We need the outer body of a folding drone blade, formed round a core that already exists. The rotor turns clockwise seen from above, at up to 2,700 rpm, and lifts with up to 500 N on two blades.

Datum: the blade's folding bolt, at mid-thickness, with x toward the tip. The bolt stands 45 mm from the rotor's axis. Its sleeve is 16 mm outside, and the blade must turn freely on it, 95° each way. The root fits an 18 mm gap between friction washers 36 mm across. A wave spring under the lower washer presses on the root with 100 N, and can yield another 0.6 mm to a thicker one. A hub block stands 24 mm from the bolt on the inner side. The neighbouring rotor's axis is 1,479 mm away, so keep the tip within 675 mm of the bolt.

The core has a 4 mm web in the root with ribs 11 mm high overall, and a slim spine that ends at x = 565. Expect a pull of about 9 kN, rain, sun and spray. 20,000 a year.

The core is there because a solid root 18 mm thick would shrink and form voids in one shot. I mould this body over it in PA6-GF30. It is 3.5 mm thick over the root's ribs and flows between them, so the ribs key the two shots together.

The root is flat and 44 mm wide, with rounded inner corners that clear the hub block through the whole swing. Its hole is 16.4 mm. Beside it 27.6 × 18 mm of section remains, core included, so the pull alone gives 9,000/497 = 18 MPa.

The tip lies at x = 653, for a rotor radius of 698 mm. That leaves about 80 mm to an equal neighbour. The chord peaks at 95 mm at x = 190. Twist falls from 17° at x = 130 to 5° at the tip, as the inner part moves more slowly.

Thickness tapers from 12 mm at x = 130 to 3 mm at the tip. The section is fullest a quarter of the way back, which keeps its mass forward against flutter. Flutter must still be tested with moist blades.

The model, in CadQuery:

```python
"""Blade CW."""

import math
import cadquery as cq

DRAFT = 1.0  # mouldings
ROOT_T = 18
ROOT_R = 22
SLEEVE_D = 16
BLADE_ROWS = [(25, 41, 20.5, 0, 16, 0), (52, 43, 21, 2, 16, 0), (85, 58, 24.5, 11, 14, 0.5), (130, 88, 32, 17, 12, 1.5),
              (190, 95, 33, 15, 11, 2.5), (280, 88, 31, 11, 9.8, 4.5), (400, 76, 27, 8, 8, 7.5), (520, 63, 22, 6, 6, 10.5),
              (610, 53, 17, 5, 4.5, 13), (653, 41, 10, 5, 3, 14)]
BLADE_SECTION = [(0, 0), (0.02, 0.23), (0.1, 0.44), (0.24, 0.5), (0.48, 0.34), (0.75, 0.14), (1, 0)]  # of chord, of thickness
CORE_WEB, CORE_RIB, CORE_ROWS = 4, (2.8, 11, 6), [*BLADE_ROWS[:-2], (565, 58, 19.5, 5.5, 5.3, 11.8)]  # the ribs' width, height and pitch
CORE_SECTION = [(0.05, 0), (0.065, 0.08), (0.13, 0.15), (0.24, 0.17), (0.36, 0.15), (0.52, 0.1), (0.66, 0)]


def blade_points(row, section):
    """An aerofoil's upper and lower side, from the leading edge (+y) back to a trailing edge 1 thick."""
    x, chord, lead, twist, thick, rise = row
    frame = cq.Plane(cq.Location((x, 0, rise), (1, 0, 0), twist))
    camber = 0.04 * chord * min(twist / 5, 1)
    shape = [*section[:-1], (section[-1][0], 0.5 / thick)]
    return [[frame.toWorldCoords((0, lead - u * chord, 4 * camber * u * (1 - u) + side * half * thick)) for u, half in shape]
            for side in (1, -1)]


def aerofoil(row):
    upper, lower = blade_points(row, BLADE_SECTION)
    skin = cq.Edge.makeSpline(upper[::-1] + lower[1:], parameters=[0, 2.5, 5.2, 7.6, 9, 9.9, 10.3, 10.7, 11.6, 13, 15.4, 18.1, 20.6])
    return cq.Wire.assembleEdges([skin, cq.Edge.makeLine(lower[-1], upper[-1])])


def blade_root(r, thick, end):
    """A flat root, which runs out into the blade as a wedge."""
    high = thick / 2 + 0.5
    plan = (
        cq.Sketch()
        .push([((end - r) / 2, 0)])
        .rect(end + r, 2 * r)
        .reset()
        .vertices("<X")
        .fillet(r - 4)
        .reset()
        .vertices(">X")
        .fillet(3)
        .reset()
    )
    wedge = (
        cq.Workplane("XZ", origin=(0, 30, 0))
        .polyline([(-30, -high), (ROOT_R, -high), (end + 2, -1), (end + 2, 1), (ROOT_R, high), (-30, high)])
        .close()
        .extrude(60)
    )
    return (
        cq.Workplane("XY")
        .placeSketch(plan)
        .extrude(thick / 2, taper=0.6)
        .mirror("XY", union=True)
        .intersect(wedge)
    )


def sleeve_hole():
    r, high = (SLEEVE_D + 0.4) / 2, ROOT_T / 2
    waist = r - high * math.tan(math.radians(0.6))
    return (
        cq.Workplane("XZ")
        .polyline([(0, -high), (r, -high), (waist, 0), (r, high), (0, high)])
        .close()
        .revolve(360, (0, 0), (0, 1))
    )


def blade_form():
    """The whole blade, core included. It thins from 14% of the chord at x = 130 to 7% at the tip, with its mass forward against flutter, which is still to be tested."""
    blade = cq.Solid.makeLoft([aerofoil(row) for row in BLADE_ROWS])
    return cq.Workplane(obj=blade).union(blade_root(ROOT_R, ROOT_T, 58))


def make_blade_core_ccw():
    """The first of two shots, in which the solid blade is moulded without voids. Its hole and retracting pins hold it in the second mould"""
    sides = [blade_points(row, CORE_SECTION) for row in CORE_ROWS]
    wide, high, pitch = CORE_RIB
    ribs = (  # they key the shots together
        cq.Workplane("XY", origin=((60 - ROOT_R) / 2, 0, 0))
        .rarray(1, pitch, 1, 7)
        .rect(60 + ROOT_R, wide)
        .extrude(high, taper=DRAFT)
        .mirror("XY", union=True)
        .intersect(blade_root(ROOT_R - 2.5, high, 54))
    )
    core = cq.Solid.makeLoft([cq.Wire.makePolygon(upper[::-1] + lower[1:], close=True) for upper, lower in sides], True)
    return cq.Workplane(obj=core).union(blade_root(ROOT_R - 2.2, CORE_WEB, 55)).union(ribs)


def make_blade_ccw():
    return blade_form().cut(make_blade_core_ccw()).cut(sleeve_hole())


result = make_blade_ccw().mirror("XZ")
```
